The rod of a spring balancer leaves its can through this part, which guides it and keeps dust and water out. Lengths count outward from the inner face of the can's end plate, which is 40 mm thick and has an 84 mm bore. The rod is 40 mm across and runs in two bought bushes, 44 mm outside and 40 mm long, behind a wiper 50 mm across and 7 mm wide. An eye with a 56 mm collar sits on the rod; the collar comes as near as 292 mm. The eye's pivot moves out to 645 mm and loads the rod sideways with about 420 N. When the balancer is off the robot, its springs pull the collar against this part with 5.6 kN. Inside the can, the inner spring leaves 120 mm free. We build 500 a year.

Side load on an overhung rod asks for bushes far apart. The tube therefore runs out to 285 mm, 7 mm short of the eye's collar, and begins 10 mm inside the plate. The bushes' middles are 248 mm apart. At full travel the outer one carries 420 × 635 / 248 = 1.1 kN, or 0.7 MPa.

Stresses are low, so S235 hollow bar will do, turned outside and bored from both ends. Each end has a 44 mm seat for a bush, and the outer one also a 50 mm seat for the wiper. Between them the bore is 41 mm and clears the rod.

Outside, 84.05 mm is pressed into the plate until a 92 mm flange stops on its inner face. The collar's 5.6 kN pushes the other way, so the press fit must hold it. Even at 10 MPa of pressure it holds 10 × π × 84 × 40 × 0.12 = 12.7 kN.

The part in CadQuery (millimetres):

```python
"""Guide tube. Z points outward, and the end plate's inner face lies at z = -22."""

import cadquery as cq

CAN_END = 680
NECK_END = 925
NECK_D = 84
CAN_END_T = 18
CAN_SPIGOT = 2
PISTON_ROD_D = 40
TIGHT = 0.05
PISTON_START = -20
CAN_END_PLATE_START = PISTON_START - CAN_SPIGOT
GUIDE_START, GUIDE_L, BUSH, WIPER = CAN_END_PLATE_START - 10, NECK_END - CAN_END + CAN_END_T, (44, 40), (PISTON_ROD_D, 50, 7)
CHAMFER = 0.5

flange_r = (NECK_D + 8) / 2
fit_r = (NECK_D + TIGHT) / 2
tube_r = (NECK_D - 1) / 2
bush_r = BUSH[0] / 2
rod_r = (PISTON_ROD_D + 1) / 2
wiper_r = WIPER[1] / 2

wiper_z = GUIDE_L - WIPER[2]
lower_bush_z = GUIDE_START + BUSH[1]
upper_bush_z = wiper_z - BUSH[1]

# (radius, height)
outside = [
    (flange_r - CHAMFER, GUIDE_START),
    (flange_r, GUIDE_START + CHAMFER),
    (flange_r, CAN_END_PLATE_START - CHAMFER),
    (flange_r - CHAMFER, CAN_END_PLATE_START),
    (fit_r, CAN_END_PLATE_START),
    (fit_r, CAN_END_T),
    (tube_r, CAN_END_T),
    (tube_r, GUIDE_L - CHAMFER),
    (tube_r - CHAMFER, GUIDE_L),
]
inside = [
    (bush_r + CHAMFER, GUIDE_START),
    (bush_r, GUIDE_START + CHAMFER),
    (bush_r, lower_bush_z),
    (rod_r + CHAMFER, lower_bush_z),
    (rod_r, lower_bush_z + CHAMFER),
    (rod_r, upper_bush_z - CHAMFER),
    (rod_r + CHAMFER, upper_bush_z),
    (bush_r, upper_bush_z),
    (bush_r, wiper_z - CHAMFER),
    (bush_r + CHAMFER, wiper_z),
    (wiper_r, wiper_z),
    (wiper_r, GUIDE_L - CHAMFER),
    (wiper_r + CHAMFER, GUIDE_L),
]

result = (
    cq.Workplane("XZ")
    .polyline(outside + inside[::-1])
    .close()
    .revolve(360, (0, 0, 0), (0, 1, 0))
)
```
